A welding robot stands on a steel pedestal, and this part carries that pedestal on a concrete floor, held by M16 wedge anchors. Measured from its centre, it takes a square hollow column, 200 mm outside, and four upright gussets 10 mm thick, which run from the middle of each column face to 200 mm from the centre. The robot's hardest stop puts an overturning moment of 6,000 N m on it in any direction, above a dead weight of about 3.8 kN; 200 are needed a year, for dry workshops.

The moment has to reach the floor through the anchors, so their spacing comes first. On a 390 mm square, two anchors share the pull: 6,000 / (2 × 0.39) = 7.7 kN each, before the dead weight helps. When the moment acts along a diagonal, one anchor takes up to 6,000 / (0.39 × √2) = 10.9 kN.

The plate is S235, which welds readily to column and gussets, and is laser-cut to 450 mm square. That leaves 30 mm from each anchor's centre to the edge. The anchors stand 95 mm outside the column's face. Without any help from the gussets, 15.4 kN × 95 mm over a section of 450 × 15 mm gives 87 MPa, and the single anchor about 110 across its corner, well below the steel's 235.

The four holes are 18 mm for M16. The corners are rounded by 12 mm, and there is a 20 mm hole in the middle. The plate stays flat and unmachined, and is painted after welding.

The model, in CadQuery:

```python
"""Pedestal foot."""

import cadquery as cq

CLEAR = {3: 3.4, 4: 4.5, 5: 5.5, 6: 6.6, 8: 9, 10: 11, 12: 13, 16: 18}

FOOT_PLATE = 450
FOOT_THICK = 15

result = (
    cq.Workplane("XY")
    .rect(FOOT_PLATE, FOOT_PLATE)
    .extrude(FOOT_THICK)
    .edges("|Z")
    .fillet(12)
    .cut(
        cq.Workplane("XY")
        .rarray(FOOT_PLATE - 60, FOOT_PLATE - 60, 2, 2)
        .circle(CLEAR[16] / 2)
        .extrude(FOOT_THICK)
    )
    .cut(cq.Workplane("XY").circle(20 / 2).extrude(FOOT_THICK))
)
```
